- Last pinion of a servo's gear train; it drives the output wheel. Datum: its axis, z from its lower end.
- Turns on a fixed hardened pin of 2.002 to 2.008 mm. It stands on another gear at z 0, and a thrust face lies at z 7.05.
- Output wheel: 33 teeth, module 0.5, 20 degrees, profile shift -0.4, 10.75 mm away, from z 0.2 to 4.2. The ratio is 3.3.
- It is driven by a 2.4 mm wide wheel that must turn with it, from z 4.5 to 6.9.
- At stall it passes 1.04 N m, with 416 N on its teeth. Speed is up to 413 rpm.
- Play on the pin shows as lost motion at the servo's arm.
- Greased, in a sealed case.
- One per servo, 5,000 a year.

416 N on small teeth asks for hard flanks over a tough core: 16MnCr5, hobbed and case-hardened.

The ratio gives 10 teeth. A shift of +0.4 nearly clears them of undercut and matches the wheel's -0.4, so the centres stay at 10.75 mm. The roots are 4.15 mm across, which leaves 1.06 mm of wall round the bore.

The hob runs straight through, as there is no shoulder in its way. Then 2.4 mm of the teeth are turned down to 5.4 mm, to be pressed into a toothed hole in the driving wheel. The tooth flanks carry the torque, and a weld round the end holds the two together before they are hardened as one. The other 4.5 mm of teeth cover the output wheel's 4 mm face.

The bore is 2.03 mm +0.018/0, so it has 0.022 to 0.046 mm of play before hardening. The thick wall helps it to keep its size in the quench.

The part in CadQuery (millimetres):

```python
"""Pinion 3, drawn upside down: z 0 here is its upper end, at z 6.9 in the brief, which goes into the driving wheel."""

from math import acos, cos, pi, radians, sin, tan
import cadquery as cq

PRESSURE_ANGLE, OUTPUT_BACKLASH = 20, 0.01  # the backlash comes off each gear's teeth; the last mesh passes all of its own to the arm
MODULE, TEETH, SHIFT = 0.5, 10, 0.4
TIP_D = MODULE * (TEETH + 2 + 2 * SHIFT)
ROOT_D = TIP_D - 4.5 * MODULE

PINION_3_L = 6.9
WHEEL_3_W = 2.4
STUB_3_D = 5.4
SMALL_LEAD_IN = 0.15
GEAR_3_BORE_D = 2.03  # the closest running fit, since its play is backlash at the arm; the thick wall holds its size in the quench


def polar(r, angle):
    return r * cos(angle), r * sin(angle)


def half_tooth(r):
    """Half the angle that an involute tooth spans at radius r."""
    angle, pitch_r = radians(PRESSURE_ANGLE), MODULE * TEETH / 2
    there = acos(min(1, pitch_r * cos(angle) / r))
    thickness = MODULE * (pi / 2 + 2 * SHIFT * tan(angle)) - OUTPUT_BACKLASH
    return thickness / (2 * pitch_r) + tan(angle) - angle - tan(there) + there


def teeth_plan():
    """Involute teeth with round roots, the first on +X."""
    tip, root, step = TIP_D / 2, ROOT_D / 2, 2 * pi / TEETH
    foot = root + 0.22 * MODULE
    radii = [foot + (tip - foot) * k / 6 for k in range(7)]
    plan = cq.Workplane("XY").moveTo(*polar(foot, -half_tooth(foot)))
    for k in range(TEETH):
        up, down = ([polar(r, k * step + side * half_tooth(r)) for r in radii] for side in (-1, 1))
        plan = (
            plan.spline(up[1:], includeCurrent=True)
            .threePointArc(polar(tip, k * step), down[-1])
            .spline(down[-2::-1], includeCurrent=True)
            .threePointArc(polar(root, (k + 0.5) * step), polar(foot, (k + 1) * step - half_tooth(foot)))
        )
    return plan.close()


def turned(*points):
    """A half section, as (diameter, height) corners, revolved about Z."""
    section = cq.Workplane("XZ").polyline([(d / 2, z) for d, z in points]).close()
    return section.revolve(360, (0, 0, 0), (0, 1, 0))


def pinion_teeth(length, stub_d, stub_length):
    """A pinion whose lowest teeth are turned down to go into its wheel."""
    return teeth_plan().extrude(length).cut(
        turned((stub_d - 2 * SMALL_LEAD_IN, 0), (10, 0), (10, stub_length), (stub_d, stub_length), (stub_d, SMALL_LEAD_IN))
    )


def bore_with_lead_ins(d, length, size):
    """A through bore with a lead-in at each mouth, to cut away."""
    mouth = d + 2 * size
    return turned((0, 0), (mouth, 0), (d, size), (d, length - size), (mouth, length), (0, length))


result = pinion_teeth(PINION_3_L, STUB_3_D, WHEEL_3_W).cut(bore_with_lead_ins(GEAR_3_BORE_D, PINION_3_L, SMALL_LEAD_IN))
```
